When no cable leaves on one side of a battery switch, that side's opening needs a shutter that keeps tools off the live studs. The fitter slides it in from the rear and must be able to work with the back cover off without it dropping out.

Measured from the housing's back face, the opening is 44.5 mm wide and 19.5 mm high at its sides, arching to 24 mm, with 2.5 mm corners. A groove on each side reaches 1.4 mm beyond the opening and 16 mm up. It spans 31.1 to 33.3 mm from the switch's axis at the back and narrows upward: 0.6° on the inner wall, 2.2° on the outer. The housing's outer face is at 34.5 mm and leans in 2.2°. The 2 mm back cover needs everything inside 33.3 mm free. The housing is black PA6-GF30 V0. We need 400,000 a year.

The panel sits in the housing's side and sees the same heat and spray, so I mould it in the same black PA6-GF30 V0. It is a flat piece that leaves a plain two-part mould.

It follows the arched opening with 0.15 mm of play. Its outer face lies 0.4 mm below the housing's, so small differences in size do not show as a raised edge. Thickness falls from about 2.8 mm near the back to 1.7 mm at the top of the arch, because the housing's side leans in.

Tongues reach 1.25 mm into the grooves. Plain tongues would slide out again, so each carries a small round nub 13 mm up, 0.08 mm oversize on each face, which wedges in the groove. A rebate 2 mm high clears the cover and leaves a 0.8 mm skin outside it. A 3 mm pad on the inner face takes the gate.

The part in FreeCAD (millimetres):

```python
"""Side panel."""

import FreeCAD as App
import Part
from FreeCAD import Vector
from math import radians, tan

DRAFT = 0.6
PLAY = 0.15
CLOSE = 0.1
ROOT_R = 0.5
BODY = 69
CORNER_R = 7
SIDE_DRAFT = 2.2
NOTCH_Z = 29
WINDOW_W, WINDOW_Z, WINDOW_RISE, WINDOW_R, PANEL_SINK = 44.5, 19.5, 4.5, 2.5, 0.4
LIP, GROOVE_AT, TONGUE, TONGUE_Z = 1.2, 31.1, 1.4, 16  # grooves for the side panels
NUB_Z, NUB_CRUSH, GATE_D, GATE_Z = 13, 0.08, 3, 4
COVER_T = 2
HALF = BODY / 2


def lean(height, angle=DRAFT):
    return abs(height) * tan(radians(angle))


def window(inset):
    """The arched cable opening in the lower side."""
    x, z = WINDOW_W / 2 - inset, WINDOW_Z - inset
    left = Vector(lean(z) - x, -GROOVE_AT, z)
    crown = Vector(0, -GROOVE_AT, z + WINDOW_RISE)
    right = Vector(x - lean(z), -GROOVE_AT, z)
    arch = Part.Arc(left, crown, right).toShape()
    sides = Part.makePolygon(
        [right, Vector(x, -GROOVE_AT, 0), Vector(-x, -GROOVE_AT, 0), left]
    )
    solid = Part.Face(Part.Wire([arch] + sides.Edges)).extrude(Vector(0, -CORNER_R, 0))
    corners = [
        e for e in solid.Edges if e.BoundBox.YLength > 1 and e.BoundBox.ZMin > z / 2
    ]
    return solid.makeFillet(WINDOW_R - inset, corners)


def slab(inside, outside, width, top):
    """A strip along the lower side: its outer face is parallel to the housing's, the others have draft."""
    x, x_top = width / 2, width / 2 - lean(top)
    near_top, far_top = inside + lean(top), outside - lean(top, SIDE_DRAFT)
    strip = Part.makeWedge(
        -x, 0, inside, near_top, -x_top,
        x, top, outside, far_top, x_top,
    )
    # the wedge narrows along Y: stand it up
    return strip.rotated(Vector(0, 0, 0), Vector(1, 0, 0), 90)


near, far, width = GROOVE_AT + lean(NUB_Z), HALF - LIP - lean(NUB_Z, SIDE_DRAFT), WINDOW_W + 2 * (TONGUE - PLAY)
nub_x = (WINDOW_W + TONGUE) / 2 - lean(NUB_Z)
nubs = Part.makeCompound(  # they wedge in the grooves, so that the panel stays while the cover is off
    [
        Part.makeSphere((far - near) / 2 + NUB_CRUSH, Vector(x, -(near + far) / 2, NUB_Z))
        for x in (-nub_x, nub_x)
    ]
).common(slab(GROOVE_AT - LIP, HALF, width, TONGUE_Z - PLAY))
pad = Part.makeCylinder(  # pad on which the sprue is cut
    GATE_D / 2, ROOT_R, Vector(0, -GROOVE_AT - CLOSE, GATE_Z), Vector(0, -1, 0)
)
panel = (
    window(PLAY)
    .common(slab(GROOVE_AT + PLAY, HALF - PANEL_SINK, BODY, NOTCH_Z))
    .fuse(slab(GROOVE_AT + PLAY, HALF - LIP - PLAY, width, TONGUE_Z - PLAY))  # tongues
    .fuse(nubs)
    .fuse(pad)
    .cut(slab(0, HALF - LIP, BODY, COVER_T))  # rebate for the cover
    .removeSplitter()
)

result = panel
Part.show(result)
```
